Eight M10 cap screws clamp a cast aluminium wrist housing to the output of its tilt reducer. They stand on a 55 mm circle, have heads of 16 mm diameter over 11 mm holes, and pull with 32 kN each. The casting should see no more than about 130 MPa under them, and this part has to spread their load. It lies in the housing's grease room, in a round recess of 73 mm diameter concentric with the screws. The joint reverses at up to 675 N m, so the preload must last. The robot has one such joint, and 300 robots are built a year.

Alone, a head bears on 106 mm², which is 32,000 / 106 = 300 MPa, far too much for the casting. Separate washers cannot grow much, since the screws stand only 21 mm apart. One ring under all eight uses the metal between them too.

From 38 to 72 mm diameter, less the eight holes of 11 mm, it offers 2,180 mm². The aluminium then sees 8 x 32,000 / 2,180 = 118 MPa. The heads reach from radius 19.5 to 35.5 mm and so lie wholly on the ring.

The ring itself still takes 300 MPa under each head, which could dent mild steel and lose preload. I use 4 mm wear plate of 450 HB, cut by laser with its holes, so nothing has to be drilled in hard steel. Grease protects it, and it stays bare.

CAD program (build123d, mm):

```python
"""Pressure ring. : spreads the preload of the output screws of axis 5."""

import math
from dataclasses import dataclass, replace
from functools import cache
from build123d import *

PITCH = {3: 0.5, 4: 0.7, 5: 0.8, 6: 1, 8: 1.25, 10: 1.5, 12: 1.75, 16: 2, 20: 2.5}  # ISO 261, coarse
CLEARANCE = {3: 3.4, 4: 4.5, 5: 5.5, 6: 6.6, 8: 9, 10: 11, 12: 13.5, 16: 17.5, 20: 22}  # ISO 273, medium
COUNTERBORE = {3: 6.5, 4: 8, 5: 10, 6: 11, 8: 15, 10: 18, 12: 20, 16: 26, 20: 40}
WAYS = {"+X": (1, 0, 0), "-X": (-1, 0, 0), "+Y": (0, 1, 0), "-Y": (0, -1, 0), "+Z": (0, 0, 1), "-Z": (0, 0, -1)}


def station(way, x=0, y=0, z=0):
    """A place whose z points the named way."""
    return Plane((x, y, z), x_dir=(0, 1, 0) if "X" in way else (1, 0, 0), z_dir=WAYS[way]).location


def polar(radius, angle):
    return radius * math.cos(math.radians(angle)), radius * math.sin(math.radians(angle))


def circle_of(pcd, count, start=0):
    return [polar(pcd / 2, start + 360 * k / count) for k in range(count)]


@dataclass(frozen=True)
class Bolts:
    """Like screws. Each place lies under a head, with z out of it; grip is the length that they clamp."""

    size: int
    length: float
    grip: float
    places: tuple

    def at(self, place):
        return replace(self, places=tuple(place * p for p in self.places))

    def seen_from(self, place):
        return self.at(place.inverse())

    @property
    def radius(self):
        """Of their circle about z."""
        return round(math.hypot(self.places[0].position.X, self.places[0].position.Y), 3)

    @property
    def thread_depth(self):
        return math.ceil(self.length - self.grip + 2 * PITCH[self.size])


def bolts(size, length, grip, way, level, points):
    """Screws whose heads point the named way and bear at that level; points give the other two coordinates, in the order x, y, z."""
    axis = "XYZ".index(way[1])
    return Bolts(size, length, grip, tuple(station(way, *p[:axis], level, *p[axis:]) for p in points))


@dataclass(frozen=True)
class Reducer:
    """A reducer with its own output bearing: z = 0 is the output face, and the input lies at +z."""

    length: float
    body: float
    flange: float
    flange_z: tuple
    output: float
    bore: float
    case_bolts: Bolts
    output_bolts: Bolts
    ratio: float


REDUCER_5 = Reducer(59, 127, 160, (47, 59), 100, 17, bolts(8, 25, 12, "+Z", 59, circle_of(144, 10, 6)), bolts(10, 25, 12, "-Z", -12, circle_of(55, 8, 22.5)), 80)
PRESSURE_RING = (38, 72, 4)
REDUCER_5_AT = station("-Y", 0, -45, 0)


def outline(corners, plane=Plane.XY, inset=0, soft=False):
    """A polygon with a radius at each corner (u, v, radius), drawn in by inset; soft corners are parabolas, for lofts."""
    points = [Vector(*c[:2]) for c in corners]
    hand = math.copysign(1, sum(a.cross(b).Z for a, b in zip(points, points[1:] + points[:1])))
    arcs = []
    for k, corner in enumerate(corners):
        before, after = (points[k] - points[k - 1]).normalized(), (points[(k + 1) % len(points)] - points[k]).normalized()
        bend = math.atan2(before.cross(after).Z, before.dot(after))
        inward = Vector(-(before + after).Y, (before + after).X).normalized()
        point = points[k] + inward * (hand * inset / math.cos(bend / 2))
        radius = max(corner[2] - inset * hand * math.copysign(1, bend), 1) if len(corner) > 2 and corner[2] else 0
        reach = radius * abs(math.tan(bend / 2))
        arcs.append((point - before * reach, point + inward * math.copysign(radius / math.cos(bend / 2) - radius, bend) * (not soft), point + after * reach))
    edges = []
    for arc, following in zip(arcs, arcs[1:] + arcs[:1]):
        if (arc[0] - arc[2]).length > 1e-6:
            edges.append(Edge.make_bezier(*arc) if soft else Edge.make_three_point_arc(*arc))
        edges.append(Edge.make_line(arc[2], following[0]))
    return plane * Face(Wire(edges))


def turn(profile, place=Location(), mode=Mode.ADD):
    """Revolves a profile of (radius, z, corner radius) about the z of a place."""
    return revolve(place * outline(profile, Plane.XZ), Axis.Z.located(place), mode=mode)


def rod(d, start, end, place=Location(), mode=Mode.ADD):
    return turn([(0, start), (d / 2, start), (d / 2, end), (0, end)], place, mode)


def bore(d, start, end, place=Location()):
    return rod(d, start, end, place, Mode.SUBTRACT)


def holes(places, profile):
    """Cuts the same turned hole at each place."""
    tool = Solid.revolve(outline(profile, Plane.XZ), 360, Axis.Z)
    return add([tool.moved(p) for p in places], mode=Mode.SUBTRACT)


def clearance_holes(group, sunk=0, beyond=0):
    """Through holes for screws; sunk is the height of a counterbore or spot face over the heads' seat."""
    r, head, end = CLEARANCE[group.size] / 2, COUNTERBORE[group.size] / 2, -group.grip - beyond
    return holes(group.places, [(0, end), (r, end), (r, 0), *([(head, 0), (head, sunk)] if sunk else []), (0, sunk)])


PRESSURE_RING_AT = REDUCER_5_AT * Pos(0, 0, -REDUCER_5.output_bolts.grip)


@cache
def make_washer(inside, outside, thick):
    with BuildPart() as washer:
        rod(outside, 0, thick)
        bore(inside, 0, thick)
    return washer.part


with BuildPart() as ring:
    add(make_washer(*PRESSURE_RING))
    clearance_holes(REDUCER_5.output_bolts.at(REDUCER_5_AT).seen_from(PRESSURE_RING_AT))

result = ring.part
```
